Between a robot's pelvis and belly, the front of the waist joint needs a cover that stays with the pelvis while the trunk moves up to 15° above it. From the middle of the hips (y back, z up, mm), a steel bracket offers a flat face at y = −105 with four M4 threads on a 27 mm radius round z = 189: one above, one below and one to each side. The pelvis deck's top is at z = 110. A matching back half meets the cover at y = 8, where the sides are 112 mm out. The pelvis cover's inside, at its top edge of z = 158, is 125 mm to each side; in front that edge dips to z = 118 in the middle, where the inside is 125 mm ahead. The cover carries only knocks, indoors; two are made a year.

All four fixings are on one small face, so the cover hangs from its middle. There it has a round boss, 90 mm across and 7.5 mm thick, seated on the bracket. The M4 heads sink 5 mm into it, and 2.5 mm is left to clamp.

From the boss a half ring with a 2.5 mm wall sweeps round to the sides. It starts 1 mm above the deck and is 104 mm high. Its front is at y = −111, which leaves it clear inside the pelvis cover. It stops 0.25 mm short of the joint line, so the halves don't bind.

Three upright ribs on each side, 4 mm wide, stand 2.5 mm proud of the skin. PA12 powder printing makes boss, ribs and ring together without a mould; the cover is then painted.

The part in build123d (millimetres):

```python
"""Front waist cover."""

import functools
import math
from types import SimpleNamespace as Sizes
from typing import NamedTuple
from build123d import *

X = Vector(1, 0, 0)
Y = Vector(0, 1, 0)
WAIST_AT = Vector(0, 8, 189)  # from the middle of the hips
CLEAR = {2: 2.4, 2.5: 2.9, 3: 3.4, 4: 4.5, 5: 5.5, 6: 6.6, 8: 9}
VANE = Sizes(name="Vane", d=80, room=28, hub=15, width=30, lid=14, pilot=61, bolt=6, bolt_r=35, pin=(5, 24), lobes=(10, 10.4), drive=9.5, spigot=10, head=(22, 5),
             blade=7, stop=7.6, port_y=7, output=12.4, shim=44, bush=Sizes(bore=25, seat=28, length=10))
VANE_FACE_X = -41
PELVIS_DECK = Sizes(z=95, t=15, half=98, front=-106, back=82)
BRACKET_T = 14
WAIST_HOLES_R = 27
WAIST_COVER_X = 18
PRINTED_WALL = 2.5
SEAM = 0.25
WAIST_SKIN = Sizes(n=2.8, half=112, front=119, back=84, top=26, boss=45, ribs=(58, 70, 82))
WAIST_DIP = Sizes(depth=9, start=35, full=65)  # in the back half's top edge, where parts of the waist joint swing over it
route_cards = {}  # for each piece: its turned profile, its shape before drilling, its holes and its threads


def piece(make):
    """Builds a piece once and keeps its route card."""
    built = {}

    @functools.wraps(make)
    def once(*sizes):
        global _card
        if repr(sizes) not in built:
            _card = Sizes(profile=None, blank=None, holes=[], threads=[])
            built[repr(sizes)] = part = make(*sizes)
            route_cards[id(part)] = _card
        return built[repr(sizes)]

    return once


def polar(r, degrees):
    return r * math.cos(math.radians(degrees)), r * math.sin(math.radians(degrees))


def joined(runs):
    """The face inside runs of one point, two (a line) or three (an arc), joined by lines."""
    edges = []
    for run, following in zip(runs, runs[1:] + runs[:1]):
        if len(run) > 1:
            edges.append(Edge.make_three_point_arc(*run) if len(run) == 3 else Edge.make_line(*run))
        if (run[-1] - following[0]).length > 1e-6:
            edges.append(Edge.make_line(run[-1], following[0]))
    return Face(Wire(edges))


def corners(*points):
    """A polygon of (u, v); a third number rounds that corner, or chamfers it if negative."""
    spots, runs = [Vector(p[0], p[1]) for p in points], []
    for k, (point, spot) in enumerate(zip(points, spots)):
        size = point[2] if len(point) > 2 else 0
        back, ahead = (spots[k - 1] - spot).normalized(), (spots[(k + 1) % len(spots)] - spot).normalized()
        if size > 0:
            half = math.radians(back.get_angle(ahead)) / 2
            crown = spot + (back + ahead).normalized() * (size / math.sin(half) - size)
            runs.append([spot + back * (size / math.tan(half)), crown, spot + ahead * (size / math.tan(half))])
        else:
            runs.append([spot - back * size, spot - ahead * size] if size else [spot])
    return joined(runs)


def oblong(u0, u1, v0, v1, r=0):
    (u0, u1), (v0, v1) = sorted((u0, u1)), sorted((v0, v1))
    return corners((u0, v0, r), (u1, v0, r), (u1, v1, r), (u0, v1, r))


def disc(r, u=0, v=0):
    return Face(Wire.make_circle(r, Plane((u, v, 0))))


def pad(axis, outlines, start, end, mode=Mode.ADD):
    """Extrudes outlines along "x" (drawn in y, z), "y" (in x, z) or "z" (in x, y)."""
    low, high = sorted((start, end))
    plane = {"x": Plane.YZ.offset(low), "y": Plane.XZ.offset(-high), "z": Plane.XY.offset(low)}[axis]
    with BuildSketch(plane) as sketch:
        add(outlines)
    extrude(sketch.sketch, high - low, dir=plane.z_dir, mode=mode)


def cut(axis, outlines, start=-500, end=500):
    pad(axis, outlines, start, end, Mode.SUBTRACT)


def trim(axis, outlines):
    pad(axis, outlines, -500, 500, Mode.INTERSECT)


def vane_length(v):
    return v.width + 2 * v.lid


BRACKET_Y = WAIST_AT.Y + VANE_FACE_X - vane_length(VANE)
DECK_TOP = PELVIS_DECK.z + PELVIS_DECK.t


def waist_holes():
    return [(x, WAIST_AT.Z + z) for x, z in (polar(WAIST_HOLES_R, 90 * k) for k in range(4))]


def quadrant(centre, u, v, n, lean=0):
    """A quarter of a section, from centre + u to centre + v; n says how full it is, and lean gives it draft along v."""
    k = (2 ** (-1 / n) - 0.5) / 0.375
    return Edge.make_bezier(centre + u, centre + u + v * k - u.normalized() * (k * v.length * lean), centre + v + u * k, centre + v)


def section(z, half, front, back, shift, n, lean=0):
    return Face(Wire([quadrant(Vector(shift, 0, z), X * across, Y * deep, n, lean) for across in (half, -half) for deep in (-front, back)]))


class Seat(NamedTuple):
    """Where a cover rests on a standoff or a frame, the way out from there, and the screw's size."""
    at: Vector
    out: Vector
    d: float


def waist_seats(way):
    if way > 0:
        return [Seat(Vector(side * WAIST_COVER_X, PELVIS_DECK.back, PELVIS_DECK.z + PELVIS_DECK.t / 2), Y, 4) for side in (1, -1)]
    return [Seat(Vector(x, BRACKET_Y - BRACKET_T, z), -Y, 4) for x, z in waist_holes()]


@piece
def make_waist_cover(way):
    """In the pelvis's frame: half a ring. The front half has ribs, and a round boss that seats on the bracket."""
    w, face, top = WAIST_SKIN, BRACKET_Y - BRACKET_T, WAIST_AT.Z + WAIST_SKIN.top

    def band(wall, mode=Mode.ADD):
        loft([Pos(0, WAIST_AT.Y) * section(z, w.half - wall, w.front - wall, w.back - wall, 0, w.n) for z in (DECK_TOP + 1, top)], mode=mode)

    with BuildPart() as ring:
        band(-2.5)
        trim("z", [oblong(side * x - 2, side * x + 2, -200, 0) for x in w.ribs for side in (1, -1)])
        band(0)
        band(PRINTED_WALL, Mode.SUBTRACT)
        cut("z", oblong(-300, 300, WAIST_AT.Y + way * SEAM, -way * 300))
        if way < 0:
            pad("y", disc(w.boss, 0, WAIST_AT.Z), face - 7.5, face)
            cut("y", [disc(6.5, x, z) for x, z in waist_holes()], face - 9, face - PRINTED_WALL)
            cut("y", [disc(CLEAR[4] / 2, x, z) for x, z in waist_holes()], face - 9, face)
        else:  # the top edge dips, and two tabs hang behind the deck
            cut("x", corners((WAIST_DIP.start, top), (WAIST_DIP.full, top - WAIST_DIP.depth, 40), (200, top - WAIST_DIP.depth), (200, top)))
            edge, skin_y = PELVIS_DECK.back, WAIST_AT.Y + w.back - 1
            for x, _, z in (seat.at for seat in waist_seats(way)):
                pad("x", corners((edge, z - 6), (edge + PRINTED_WALL, z - 6), (edge + PRINTED_WALL, z + 5), (skin_y, DECK_TOP + 2), (skin_y, DECK_TOP + 18), (edge, DECK_TOP + 6)), x - 7, x + 7)
                cut("y", disc(CLEAR[4] / 2, x, z), edge, edge + PRINTED_WALL)
    return ring.part


result = make_waist_cover(-1)
```
